Background: the air cylinder inside a small gripper is open at the rear so that the piston can be fitted. This part closes it.

Requirements, measured inward from the gripper's rear face:
- Bore 35 mm to a depth of 3.6, then a short cone to a 34 mm seat, which ends on a step at 7.2 mm. The cylinder beyond is 32 mm.
- A groove for a 35 x 1.5 circlip runs from 1.6 to 3.2 mm. No seal may be dragged across its edges.
- A mounting flange enters the bore by 1.3 mm.
- Air at 0.5 MPa, at worst 0.7, pushes outward over the 34 mm seat.
- The piston stops against the inner face at the end of its stroke.
- It must come out for service without special tools.
- 200 a year, in coolant mist.

At 0.7 MPa the air pushes on 908 mm² with 636 N, all of which goes to the circlip. The cover fills the 4 mm between circlip and step. As a plate held at its rim it bends at about 16 MPa, so 6061 aluminium is ample, and a solid disc turned on the bar is the simplest form.

The rim has two diameters, 34.95 mm next to the circlip and 33.95 mm in the seat, joined by a cone that follows the body's lead-in. The O-ring sits on the smaller one. On its way in it passes the 35 mm bore and the circlip's groove with room to spare, and is squeezed only in the seat. Its groove floor is 31.6 mm, which leaves 1.2 mm for a 1.5 mm cord, a squeeze of a fifth.

The inner face is flat and serves as the piston's stop. With the circlip out, air at the opening port pushes the cover off its seat. The full 0.5 MPa would shoot it out with 454 N, so lay the gripper with its rear face down on a cloth on the bench, keep fingers from under it, and raise the air slowly from zero through a regulator, to 0.1 MPa at most, which gives 91 N. The seal leaves its seat after about 2 mm, and the cover has 3.2 mm to go before it meets the cloth.

CAD program (CadQuery, mm):

```python
"""Rear cover. z runs inward from its outer face, which lies 3.2 mm inside the gripper's rear face."""

import math
import cadquery as cq

SEAL_LEAD, SEAL_LEAD_ANGLE = 0.5, 60  # the cone on which an O-ring enters its bore


def seal_lead(d, z, lead=SEAL_LEAD):
    """The two corners of the cone that leads a seal into a bore d, which starts at z."""
    return (d + 2 * lead, z), (d, z + lead / math.tan(math.radians(SEAL_LEAD_ANGLE / 2)))


REAR_MOUTH_D, REAR_MOUTH_Z = 35, 3.6
GRIPPER_CLIP_GROOVE_Z, GRIPPER_CLIP_GROOVE_WIDTH = 1.6, 1.6  # DIN 472
REAR_SEAT_D = 34
REAR_SEAT_Z = 7.2
REAR_COVER_Z = GRIPPER_CLIP_GROOVE_Z + GRIPPER_CLIP_GROOVE_WIDTH
REAR_COVER_OUTSIDE = [(REAR_MOUTH_D - 0.05, 0), *seal_lead(REAR_SEAT_D - 0.05, REAR_MOUTH_Z - REAR_COVER_Z - 0.05), (REAR_SEAT_D - 0.05, REAR_SEAT_Z - REAR_COVER_Z)]
REAR_COVER_GROOVE_D, REAR_COVER_GROOVE_Z, REAR_COVER_GROOVE_WIDTH = 31.6, 1.3, 2

cover = (
    cq.Workplane("XZ")
    .polyline([(0, 0), *[(d / 2, z) for d, z in REAR_COVER_OUTSIDE], (0, REAR_SEAT_Z - REAR_COVER_Z)])
    .close()
    .revolve(360, (0, 0, 0), (0, 1, 0))
    .faces(">Z").edges("%CIRCLE").chamfer(0.2)
)

groove = (
    cq.Workplane("XY", origin=(0, 0, REAR_COVER_GROOVE_Z))
    .circle(REAR_SEAT_D / 2 + 0.1)
    .circle(REAR_COVER_GROOVE_D / 2)
    .extrude(REAR_COVER_GROOVE_WIDTH)
)

result = cover.cut(groove)
```
